- Closes the oil-filled gear space in the side of a robot's wrist, and must come off for service. The same part serves both sides.
- Datum: axis of the housing's 124 mm round opening, on its milled face; x points to the rear.
- A side pocket joins the opening and reaches to x = 98, y = ±36 mm.
- M5 threads at (−66, 24), (−40, 58), (8, 70), (62, 57), (96, −46), (42, −61), (−16, −68), (−64, −28).
- The face's outline is a 156 mm circle that runs back to about x = 120.
- On one side a turning hub, 30 mm across, stands 3 mm out of the face; a 26 mm disc and screw on it reach 9.3 mm.
- An oil level port for an M12 x 1.5 plug at (85, 5).
- IP67, wash-down; 400 a year.

The rear corner at +y has no screw, so a flat gasket would leak there first. I let the cover seat metal on metal and put a 2 mm O-ring in a groove 1.5 mm deep. The groove alone sets the 0.5 mm squeeze, wherever the screws are. It runs inside all eight holes and round both opening and pocket.

The cover is sand-cast in A356 on its flat back, with 3 mm of stock to face off. It needs no core: the outside slopes from a 5 mm edge to 12 mm inside, which gives draft and stiffness together.

The turning hub and its screw need room, so the middle rises to 15 mm and has a recess 34 mm wide and 11 mm deep behind. That clears the hub by 2 mm a side and the screw by 1.7 mm. A shallow 28 mm recess marks the outside.

Spot faces at 5 mm height seat the M5 heads on the sloping skin. The level port is tapped through the thick part, over the pocket. Tumbling and paint finish it.

The part in build123d (millimetres):

```python
"""Wrist cover. It seats metal on metal, so the groove's depth sets the O-ring's squeeze, also at the rear corner, which has no screw."""

import math
from functools import cache
from build123d import *

Z = Vector(0, 0, 1)
ORIGIN = Vector(0, 0, 0)
STOCK = 3
FACE_GROOVE = 2.7
FACE_GLAND = 1.5
CHEEK_R = 78
CROWN_ROOM = 124
WRIST_COVER_SEAT, COVER_PLUG = 5, Vector(85, 5, 11)
PITCH = {3: 0.5, 4: 0.7, 5: 0.8, 6: 1, 8: 1.25, 10: 1.5, 12: 1.75}
CLEAR = {3: 3.4, 4: 4.5, 5: 5.5, 6: 6.6, 8: 9, 10: 11, 12: 13.5}


def polar(r, angle):
    return r * math.cos(math.radians(angle)), r * math.sin(math.radians(angle))


def across(way, height=0):
    """The sketch plane square to a main axis: (y, z) for X, (x, z) for Y, (x, y) for Z."""
    return Plane.YZ.offset(height) if abs(way.X) > 0.5 else Plane.XZ.offset(-height) if abs(way.Y) > 0.5 else Plane.XY.offset(height)


def spots(way, height, points):
    return [across(way, height).from_local_coords(p) for p in points]


def put(at, way=Z, turn=0):
    """A piece's z along way, and its x at the angle turn in the sketch plane."""
    toward = across(way).from_local_coords(polar(1, turn))
    return Plane(Vector(at), toward - way * toward.dot(way), way).location


WRIST_COVER_HOLES = [(-66, 24), (-40, 58), (8, 70), (62, 57), (96, -46), (42, -61), (-16, -68), (-64, -28)]
FEATURES = []


def enter(kind, **sizes):
    FEATURES.append(dict(sizes, kind=kind))


def belt(circles, inset=0):
    """The outline that a belt takes anticlockwise round circles (u, v, r); a negative r is a hollow."""
    discs = [(Vector(u, v), r - inset) for u, v, r in circles]
    if len(discs) == 1:
        return Face(Wire.make_circle(discs[0][1], Plane(discs[0][0])))
    normals = [math.degrees(math.atan2((b - a).Y, (b - a).X) - math.acos((p - q) / (b - a).length)) for (a, p), (b, q) in zip(discs, discs[1:] + discs[:1])]
    edges = []
    for k, (centre, r) in enumerate(discs):
        sweep = (normals[k] - normals[k - 1]) % 360 - 360 * (r < 0)
        arc = [centre + polar(r, normals[k - 1] + sweep * f) for f in (0, 0.5, 1)]
        after, r_after = discs[(k + 1) % len(discs)]
        edges += [Edge.make_three_point_arc(*arc), Edge.make_line(arc[2], after + polar(r_after, normals[k]))]
    return Face(Wire(edges))


def polygon(points):
    return Face(Wire.make_polygon([Vector(*p) for p in points]))


def lofted(sections, first=0, last=0, mode=Mode.ADD):
    """A ruled body through sections, with radii round its first and its last face."""
    body = Solid.make_loft([s.outer_wire() for s in sections], ruled=True)
    for section, r in ((sections[0], first), (sections[-1], last)):
        if r:
            body = body.fillet(r, min(body.faces(), key=lambda f: (f.center() - section.center()).length).edges())
    add(body, mode=mode)


def spun(profile):
    """The solid that a closed profile of (diameter, z) or (diameter, z, corner radius) sweeps about z."""
    points = [p for k, p in enumerate(profile) if p[:2] != profile[k - 1][:2]]
    section = polygon([(p[0] / 2, p[1]) for p in points])
    for d, z, r in (p for p in points if len(p) == 3):
        section = section.fillet_2d(r, [section.vertices().sort_by_distance((d / 2, z))[0]])
    return Solid.revolve(Plane.XZ * section, 360, Axis.Z)


def revolved(profile, places=(Location(),), mode=Mode.ADD):
    body = spun(profile)
    add([place * body for place in places], mode=mode)


def closed(outside, inside=None):
    return outside + (inside or [(0, outside[0][1]), (0, outside[-1][1])])[::-1]


def faced(at, way):
    enter("face", at=Vector(at), way=way)
    split(bisect_by=Plane(Vector(at), z_dir=way), keep=Keep.BOTTOM)


def milled(way, outline, floor, depth, island=None):
    """A pocket or flat whose floor lies at that coordinate, open toward way."""
    face = across(way, floor) * (Face(outline.outer_wire(), [island.outer_wire()]) if island else outline)
    enter("pocket", face=face, way=way, depth=depth)
    extrude(face, depth, dir=way, mode=Mode.SUBTRACT)


def face_groove(way, path, face):
    """The groove of an O-ring that follows a belt on a flat joint."""
    milled(way, belt(path, -FACE_GROOVE / 2), face - sum(way) * FACE_GLAND, FACE_GLAND, island=belt(path, FACE_GROOVE / 2))


def holes(points, way, profile):
    revolved([(0, profile[0][1]), *profile, (0, profile[-1][1])], [put(p, way) for p in points], Mode.SUBTRACT)


def point(d, depth, tip=140):
    """The bottom that a drill leaves."""
    return [(d, -depth), (0, -depth - d / 2 * math.tan(math.radians(90 - tip / 2)))]


def bored(points, way, d, depth, above=0, fit=False):
    """Flat-bottomed bores; a fit has a lead-in and is H7, or N7 where it is drawn under size."""
    points = points if isinstance(points, list) else [Vector(points)]
    enter("bore", points=points, way=way, d=d, depth=depth, above=above, fit=fit)
    holes(points, way, ([(d + 1, 0), (d, -0.5)] if fit else [(d, above)]) + [(d, -depth)])


def drilled(points, way, d, depth, blind=False, above=0, tip=140):
    enter("drill", points=points, way=way, d=d, depth=depth, blind=blind, above=above)
    holes(points, way, [(d, above), *point(d, depth + (not blind), tip)])


def tapped(points, way, size, depth, through=False, pitch=None, above=0):
    pitch = pitch or PITCH[size]
    core, depth = round(size - pitch + 0.01, 1), depth + 2 * pitch * through
    enter("tap", points=points, way=way, d=size, pitch=pitch, core=core, depth=depth, drill=depth + 2 * pitch, above=above)
    holes(points, way, [(size, above), (size, -depth), (core, -depth), *point(core, depth + 2 * pitch)])


WRIST_COVER_OUTLINE = [(0, 0, CHEEK_R - 0.5), (88, -33, 30), (88, 33, 30)]
COVER_SEAL = [(0, 0, CROWN_ROOM / 2 + 2), (90, -28, 11), (90, 28, 11)]  # inside the screws, round opening and pocket


@cache
def wrist_cover_skin():
    with BuildPart() as skin:
        lofted([across(Z, z) * belt(WRIST_COVER_OUTLINE, inset) for z, inset in ((-STOCK, 0), (5, 0.2), (12, 20))])
        revolved(closed([(76, 10), (70, 15, 2)]))
    return skin.part


with BuildPart() as cover:
    add(wrist_cover_skin())
    faced(ORIGIN, -Z)
    bored(ORIGIN, -Z, 34, 11)
    face_groove(-Z, COVER_SEAL, 0)
    drilled(spots(Z, 0, WRIST_COVER_HOLES), -Z, CLEAR[5], 10)
    bored(spots(Z, WRIST_COVER_SEAT, WRIST_COVER_HOLES), Z, 12, 0, above=7)
    bored(Z * 15, Z, 28, 0.8)
    bored(COVER_PLUG, Z, 20, 0, above=2)
    tapped([COVER_PLUG], Z, 12, COVER_PLUG.Z, through=True, pitch=1.5)  # oil level

result = cover.part
```
